The overhung wheel shaft of a small robot needs a plain bearing at its far end. The steel journal there is 3.96 mm across and 5.1 mm long, and starts at a 5.96 mm shoulder that must be stopped endways. The bearing sits in a moulded nylon case whose outer face is 5.1 mm from that shoulder; the case's bore can be shaped to suit, within 18 mm across.

The wheel carries 55 N, 12 mm outside the other bearing, and this one lies 17.5 mm beyond that. A gear between them adds up to 18 N here. The shaft turns at up to 190 rpm, and nobody will oil it. 6,000 a year.

The load here is 55 × 12 / 17.5 + 18 = 56 N. On a 4 mm bore 5 mm long, that is 2.8 MPa at only 0.04 m/s, so a ball bearing isn't needed. Pressed and sintered bronze, filled with oil, runs without service and comes out of the press close to its final shape.

The bore gives 0.04 mm of clearance on the journal. The body is 7 mm across, leaving a 1.5 mm wall, and its end has a 0.3 mm chamfer to start it into the case.

A flange 10 mm across and 1 mm thick takes the shoulder's thrust and stops the bush from being pushed out through the case. One flat on the flange, 4 mm from the axis, gives the case something to hold, so the bush can't turn even if the plastic relaxes its grip.

CAD program (build123d, mm):

```python
"""Outer bush."""

from math import radians, tan
from build123d import *

DRAFT, FINE = 1, 0.6  # degrees on walls; on ribs, bosses and deep pockets
SHAFT_TIP = 4
OUTER_BUSH = (SHAFT_TIP, 7, 10, 5)
BUSH_FLANGE = 1


def lean(height, draft=FINE):
    return abs(height) * tan(radians(draft))


def plan(points, radius=0):
    """A polygon; a point's third number, or else radius, rounds its corner."""
    corners = [p[:2] for p in points]
    turning = sum(a[0] * b[1] - b[0] * a[1] for a, b in zip(corners, corners[1:] + corners[:1]))
    with BuildSketch() as sketch:
        Polygon(*(corners if turning > 0 else corners[::-1]), align=None)
        for p in points:
            if r := p[2] if len(p) > 2 else radius:
                fillet(sketch.vertices().sort_by_distance((*p[:2], 0))[0], r)
    return sketch.sketch


def rect(x0, x1, y0, y1, radius=0):
    return plan([(x0, y0), (x1, y0), (x1, y1), (x0, y1)], radius)


def flatted(d, low, high):
    """A circle cut back to flats at y = low and y = high."""
    with BuildSketch() as sketch:
        Circle(d / 2)
        add(rect(-d, d, low, high), mode=Mode.INTERSECT)
    return sketch.sketch


def block(sketch, root, tip, draft=DRAFT, mode=Mode.ADD):
    """Extrudes a plan from the level root to the level tip; it narrows on the way."""
    with BuildPart(mode=Mode.PRIVATE) as prism:
        extrude(sketch, amount=abs(tip - root), dir=(0, 0, 1), taper=draft)
    add((prism.part if tip > root else prism.part.mirror(Plane.XY)).moved(Pos(0, 0, root)), mode=mode)


def boss(d, root, tip, draft=FINE, mode=Mode.ADD):
    """A round boss, d across at its tip."""
    base, height = Plane((0, 0, root), z_dir=(0, 0, 1 if tip > root else -1)), abs(tip - root)
    add(Solid.make_cone(d / 2 + lean(height, draft), d / 2, height, base) if draft else Solid.make_cylinder(d / 2, height, base), mode=mode)


def bush_flat(outside):
    return outside / 2 + 0.5


def bush_flange(outside, flange):
    return flatted(flange, -bush_flat(outside), flange)


def bush(inside, outside, flange, length):
    """An oil-filled bush; its flange stands on z = 0, with a flat that a lug of the case keeps from turning."""
    with BuildPart() as part:
        block(bush_flange(outside, flange), 0, BUSH_FLANGE, 0)
        boss(outside, 0, BUSH_FLANGE - length, 0)
        chamfer(part.edges().sort_by(Axis.Z)[0], 0.3)
        Hole(inside / 2)
    return part.part


result = bush(*OUTER_BUSH)
```
